- Holds a 27 kg battery down in a rover that may drop off ledges. Two of these share the load.
- Datum: centre of the battery's top face, which is 200 wide (x) and 300 long (y).
- Each one is held by two M6 rods at x = 50 (the other at −50), y = ±160. The rods end 18 mm above the battery, and the locknuts are 7 mm high.
- The battery's top has hand grips sunk in it out to x = 35, and steps for its poles from x = 64 outward. Both must stay free.
- Load: 5 g upward, 1.32 kN in all.
- Inside a closed tub, dry.
- Six a year.

Only the strip between the grips and the pole steps, x = 35 to 64, is free to press on. A flat bar 25 mm wide fits it with 2.5 mm to spare at the grip and 1.5 mm at the step.

Each bar takes 662 N, spread over 300 mm of a 320 mm span, which makes 28 N m. In a 25 × 8 mm section that is 105 MPa, under half the yield of 6061-T6. With the 7 mm nut on top, 8 mm of thickness still leaves 3 mm of rod showing.

The bar is sawn to 338 mm and drilled 6.6 mm at each end, 9 mm in. Its ends and holes are deburred, since hands and leads pass close by. It stays bare, and needs no other work.

The part in FreeCAD (millimetres):

```python
"""Battery bar. Here x = 0 is the bar's own centre line, y = -124 the battery's centre and z = -4 the battery's top."""

import FreeCAD as App
import Part
from FreeCAD import Vector

CLEAR = {3: 3.4, 4: 4.5, 5: 5.5, 6: 6.6, 8: 9, 10: 11}


def grid(us, vs):
    return [(u, v) for u in us for v in vs]


def pm(size, middle=0):
    return (middle - size, middle + size)


FLOOR_HOLES = grid(pm(50), (-284, 36))
BAR_W = 25
BAR_T = 8


def holes(places, d, depth):
    return [Part.makeCylinder(d / 2, depth, place, Vector(0, 0, -1)) for place in places]


def block(xs, ys, zs):
    return Part.makeBox(xs[1] - xs[0], ys[1] - ys[0], zs[1] - zs[0], Vector(xs[0], ys[0], zs[0]))


BAR_HOLES = [Vector(0, y, BAR_T / 2) for x, y in FLOOR_HOLES[:2]]
BAR_Y = (FLOOR_HOLES[0][1] - 9, FLOOR_HOLES[1][1] + 9)


def make_battery_bar():
    bar = block(pm(BAR_W / 2), BAR_Y, pm(BAR_T / 2))
    return bar.cut(holes(BAR_HOLES, CLEAR[6], BAR_T))


result = make_battery_bar()
Part.show(result)
```
